Design the output shaft of a small air spindle, turning at up to 7,200 rpm in coolant. From its front end, where a collet enters a socket with a 9 mm mouth and 6 degrees of taper a side, the neighbours lie as follows: a nut on M11 x 0.75 covers the first 6.5 mm; a 3 mm wide slinger, pressed on a 12.5 mm land, starts at 11.9 mm; two 10 mm bore bearings with a spacer fill 20.7 to 32.7 mm, held by an M10 x 0.5 locknut 5 mm long; an 8 mm bore bearing with a circlip sits at 59.2 to 64.2 mm; and a sleeve with a 6 mm hexagon hole starts at 66.7 mm, free for this shaft up to 72 mm. Shanks of 6.35 mm must reach 40 mm in. It carries 0.52 N m, 100 N of thrust, 30 N sideways 5 mm ahead of its end, and 10 N m when the nut is tightened against a hand spanner. 1,000 a year.

Stainless 420, turned, drilled, hardened and ground, gives hard seats that stand up to coolant.

The socket narrows from 9 mm to a 6.5 mm hole, which runs 46.8 mm deep and so passes right through the front bearings. Diameters step down toward the rear, so every bearing slides on from behind. The 12.5 mm land ends in a shoulder at 20.7 mm that takes the thrust.

The 13.5 mm neck has two flats, 12 mm across and 4 mm wide, for the spanner. They lie behind the nut, over at least 2.2 mm of solid wall. Tightening then twists only the short front end: at the 9.9 mm relief, bored 7.9 mm, 10 N m gives about 88 MPa.

Reliefs 1.2 mm wide let the grinding wheel reach the bearing shoulders. The tail ends in a hexagon 5.92 mm across and 5 mm long. Its 0.08 mm of play lets the sleeve float, so it passes torque without side load.

CAD program (CadQuery, mm):

```python
"""Spindle shaft."""

import cadquery as cq
from math import cos, radians, tan

NOSE_L = 16.9
SEAM_X = 47.5
EDGE = 0.2
LEAD_IN = 0.4
RELIEF_W = 1.2
LOCK_THREAD = 10
GAP = 0.03
NOSE_BRG_D, NOSE_BRG_W = 10, 5  # 71800
SHAFT_BRG_D, SHAFT_BRG_W = 8, 5  # 688
CLIP_D = 7.6
CLIP_GROOVE_W = 0.9
TOOL_DEPTH = 52
TOOL_BORE = 6.5
GAUGE_D = 9
GAUGE_Z = 5.2
TAPER = 6
NUT_L = 11.7
NUT_THREAD = 11
TIP_D, TIP_L = 9.9, 0.3
NECK_D, NECK_AF, NECK_FLAT_X, NECK_FLAT_W = 13.5, 12, -4.3, 4  # flats for a 12 mm spanner
MOUTH_X, NECK_X = GAUGE_Z - NOSE_L, NUT_L - NOSE_L
SOCKET_L = (GAUGE_D - TOOL_BORE) / 2 / tan(radians(TAPER))
PAIR_X, SPACER_L = 9, 2
SPACER_X = PAIR_X + NOSE_BRG_W
LOCKNUT_X = SPACER_X + SPACER_L + NOSE_BRG_W
LOCK_END_X = 27.5
ABUT_D = 12.5
SLINGER_X = 0.2
TAIL_CLIP_X = SEAM_X + SHAFT_BRG_W
HEX_AF, HEX_PLAY, HEX_D, HEX_L = 6, 0.08, 7, 5
COUPLING_X = 55
COUPLING_PLAY = 0.3
TAIL_HEX_X = COUPLING_X - COUPLING_PLAY


def steps(origin, *rows):
    """A turned contour from rows of (diameter, end), or (diameter, diameter, end) for a cone."""
    ends = [0] + [row[-1] - origin for row in rows]
    return [(row[0], row[-2], z0, z1) for row, z0, z1 in zip(rows, ends, ends[1:])]


def root(d):
    """The relief's diameter at a fine thread."""
    return d - 2 * LEAD_IN


SHAFT_OUT = steps(MOUTH_X, (TIP_D, MOUTH_X + TIP_L), (TIP_D, NUT_THREAD, MOUTH_X + TIP_L + 0.5), (NUT_THREAD, NECK_X - RELIEF_W),
                  (TIP_D, NECK_X), (NECK_D, SLINGER_X), (ABUT_D, PAIR_X),
                  (9.6, PAIR_X + RELIEF_W), (NOSE_BRG_D, LOCKNUT_X - RELIEF_W / 2),
                  (root(LOCK_THREAD), LOCKNUT_X + RELIEF_W / 2), (LOCK_THREAD, LOCK_END_X - LEAD_IN),
                  (LOCK_THREAD, root(LOCK_THREAD), LOCK_END_X), (root(LOCK_THREAD), SEAM_X), (CLIP_D, SEAM_X + RELIEF_W),
                  (SHAFT_BRG_D, TAIL_CLIP_X), (CLIP_D, TAIL_CLIP_X + CLIP_GROOVE_W), (SHAFT_BRG_D - GAP, TAIL_HEX_X),
                  (HEX_D, TAIL_HEX_X + HEX_L))


def contour(rows):
    """The corners (radius, z) of turned steps, with their free edges broken."""
    points = []
    for before, (d0, d1, z0, z1), after in zip([None, *rows], rows, [*rows[1:], None]):
        r0, r1 = d0 / 2, d1 / 2
        drops = (r0 - before[1] / 2 if before else 1, r1 - after[0] / 2 if after else 1)
        c0, c1 = (EDGE if r0 == r1 and drop > EDGE + 0.15 else 0 for drop in drops)
        points += [(r0 - c0, z0), (r0, z0 + c0), (r1, z1 - c1), (r1 - c1, z1)]
    return list(dict.fromkeys((round(r, 5), round(z, 5)) for r, z in points))


def drill_point(d):
    """The height of a 140 degree drill point."""
    return d / 2 * tan(radians(20))


length = SHAFT_OUT[-1][3]
bore_end = TOOL_DEPTH - GAUGE_Z
bore = [
    (GAUGE_D / 2, 0),
    (TOOL_BORE / 2, SOCKET_L),
    (TOOL_BORE / 2, bore_end),
    (0, bore_end + drill_point(TOOL_BORE)),
    (0, length),
]
shaft = (
    cq.Workplane("XZ")
    .polyline(contour(SHAFT_OUT) + bore[::-1])
    .close()
    .revolve(360, (0, 0, 0), (0, 1, 0))
)

neck_flats = (
    cq.Workplane("XY", origin=(0, 0, NECK_FLAT_X - MOUTH_X))
    .pushPoints([(-NECK_AF, 0), (NECK_AF, 0)])
    .rect(NECK_AF, 2 * NECK_AF)
    .extrude(NECK_FLAT_W)
)

hex_flats = (
    cq.Workplane("XY", origin=(0, 0, TAIL_HEX_X - MOUTH_X))
    .transformed(rotate=(0, 0, 30))
    .circle(HEX_D)
    .polygon(6, (HEX_AF - HEX_PLAY) / cos(radians(30)))
    .extrude(HEX_L)
)

result = shaft.cut(neck_flats).cut(hex_flats)
```
